The power receptacle of a servo motor needs a closed, earthed box under it, because its back will not fit inside the motor. Datum: the box's gasket face and centre, x along the shaft.

- Motor side: flat pad, 42 × 51 mm (x, y); four M3 threads at x ±12.3, y ±22.3 mm; leads rise inside an area of 35 × 32 mm
- Receptacle, facing up: flange 38.1 mm square on a gasket, four M3 screws on a 29.4 mm square; its body behind the flange is 28 mm across, and its solder cups end 11 mm below the flange
- Four leads of 2.4 mm need a loose turn of 7.5 mm radius below the cups, so that the receptacle can be lifted out
- All screws reachable from above
- Height up to 35 mm
- Splash-proof; 20,000 a year

Die-cast A380 gives a thin metal box with threads for the receptacle; only the two gasket faces are milled.

At 24.5 mm high, the box leaves about 14 mm under the solder cups for the loose turn of the leads. The room is 35 × 32 mm, open below. A round hole in the 3 mm roof passes the 28 mm body. Bosses 9.5 mm deep at the corners hold the receptacle's M3 threads, which stay blind and so cannot leak.

The tower is 40.5 mm square at the foot and, with 1° of draft, still 39.7 mm at the top, enough for the 38.1 mm flange. The foot is 42 × 51 mm and 2.5 mm thick. Its screws stand so close to the tower that their 5.5 mm heads would cut into it by 0.7 mm. A scallop of 4.3 mm radius at each one makes room for head and key. A gusset between the two screws of each pair braces tower and foot.

The model, in FreeCAD:

```python
"""Riser."""

import math
import FreeCAD as App
import Part
from FreeCAD import Vector

STOCK = 0.6
DRAFT_IN = 3
DRAFT_CORE = 1
TAP_DRILL = {2: 1.6, 3: 2.5, 4: 3.3, 6: 5.0}
PITCH = {2: 0.4, 3: 0.5, 4: 0.7, 6: 1.0}
CLEARANCE = {2: 2.2, 3: 3.4, 4: 4.5, 6: 6.6}
DRILL_POINT = 140
M3_THREAD_L = 6
RISER_H, RISER_W, RISER_R = 24.5, 40.5, 3
FOOT, FOOT_T, FOOT_R = (42, 51), 2.5, 4
FOOT_SCREWS = (24.6, 44.6)
SCALLOP_R = 4.3
WEDGE_W, WEDGE_H, WEDGE_OUT = 10.5, 6, 4
RISER_ROOM, RISER_ROOF, RISER_BOSS_D, RISER_BOSS_H = (35, 32), 3, 7, 9.5
MS_HOLES = 29.4
MS_PANEL_HOLE = 30


def slope(length, angle):
    return length * math.tan(math.radians(angle))


MS_SCREWS = [(i * MS_HOLES / 2, j * MS_HOLES / 2) for i, j in ((1, 1), (-1, 1), (-1, -1), (1, -1))]
RISER_SCREWS = [(i * FOOT_SCREWS[0] / 2, j * FOOT_SCREWS[1] / 2) for i, j in ((1, 1), (-1, 1), (-1, -1), (1, -1))]


def rectangle(w, h, z):
    """A rectangular wire, centred on the z axis."""
    x, y = w / 2, h / 2
    return Part.makePolygon([Vector(-x, -y, z), Vector(x, -y, z), Vector(x, y, z), Vector(-x, y, z), Vector(-x, -y, z)])


def rounded_rectangle(w, h, r, z):
    """A rectangular wire with round corners, centred on the z axis."""
    x, y = w / 2 - r, h / 2 - r
    edges = []
    corners = [(x, -y, -90), (x, y, 0), (-x, y, 90), (-x, -y, 180)]
    arcs = []
    for cx, cy, start in corners:
        angles = [math.radians(start + a) for a in (0, 45, 90)]
        arcs.append([Vector(cx + r * math.cos(a), cy + r * math.sin(a), z) for a in angles])
    for i, arc in enumerate(arcs):
        edges.append(Part.Arc(*arc).toShape())
        edges.append(Part.LineSegment(arc[2], arcs[(i + 1) % 4][0]).toShape())
    return Part.Wire(edges)


def drafted_block(w, h, r, z, length, draft):
    """A block with round corners that narrows from z on; a negative length goes down."""
    inset = slope(abs(length), draft)
    return Part.makeLoft([
        rounded_rectangle(w, h, r, z),
        rounded_rectangle(w - 2 * inset, h - 2 * inset, r - inset, z + length),
    ], True, True)


def drilled_depth(size, thread_l):
    return thread_l + 2 * PITCH[size]


def tapped_hole(size, thread_l):
    """What a blind tapped hole takes away, from z = 0 downward."""
    r, deep = TAP_DRILL[size] / 2, drilled_depth(size, thread_l)
    point = slope(r, 90 - DRILL_POINT / 2)
    thread = Part.makeCylinder(size / 2, thread_l, Vector(0, 0, -thread_l))
    drill = Part.makeCylinder(r, deep, Vector(0, 0, -deep))
    tip = Part.makeCone(0, r, point, Vector(0, 0, -deep - point))
    return thread.multiFuse([drill, tip]).removeSplitter()


def riser_room():
    """What the core forms: the room for the leads, with a boss under each screw of the receptacle."""
    ceiling = RISER_H - RISER_ROOF
    room = drafted_block(*RISER_ROOM, RISER_R, -STOCK, ceiling + STOCK, 2)
    boss = drafted_block(RISER_BOSS_D + 3, RISER_BOSS_D + 3, 4.5, ceiling, RISER_ROOF - RISER_BOSS_H, DRAFT_IN)
    for x, y in MS_SCREWS:
        room = room.cut(boss.translated(Vector(1.1 * x, 1.1 * y, 0)))
    r, h = MS_PANEL_HOLE / 2, RISER_ROOF + STOCK
    opening = Part.makeCone(r, r - slope(h, 2 * DRAFT_IN), h, Vector(0, 0, ceiling))
    return room.fuse(opening).removeSplitter()


def riser_casting():
    h = RISER_H - FOOT_T + STOCK
    casting = drafted_block(RISER_W, RISER_W, RISER_R, FOOT_T, h, DRAFT_CORE)
    for x, y in RISER_SCREWS:
        scallop = Part.makeCone(SCALLOP_R, SCALLOP_R + slope(h, DRAFT_CORE), h, Vector(x, y, FOOT_T))
        casting = casting.cut(scallop)  # room for the key
    foot = drafted_block(*FOOT, FOOT_R, -STOCK, FOOT_T + STOCK, DRAFT_IN)
    wedge = Part.makeLoft([
        rectangle(WEDGE_W, RISER_W + 2 * WEDGE_OUT, FOOT_T),
        rectangle(WEDGE_W - 0.6, RISER_W - 1, FOOT_T + WEDGE_H),
    ], True, True)  # a gusset on each side
    casting = casting.fuse(foot).removeSplitter()
    casting = casting.fuse(wedge).removeSplitter()
    return casting.cut(riser_room())


riser = riser_casting()
riser = riser.common(Part.makeBox(FOOT[0], FOOT[1], RISER_H, Vector(-FOOT[0] / 2, -FOOT[1] / 2, 0)))
for x, y in RISER_SCREWS:
    riser = riser.cut(Part.makeCylinder(CLEARANCE[3] / 2, FOOT_T, Vector(x, y, 0)))
for x, y in MS_SCREWS:
    riser = riser.cut(tapped_hole(3, M3_THREAD_L).translated(Vector(x, y, RISER_H)))

result = riser.removeSplitter()
Part.show(result)
```
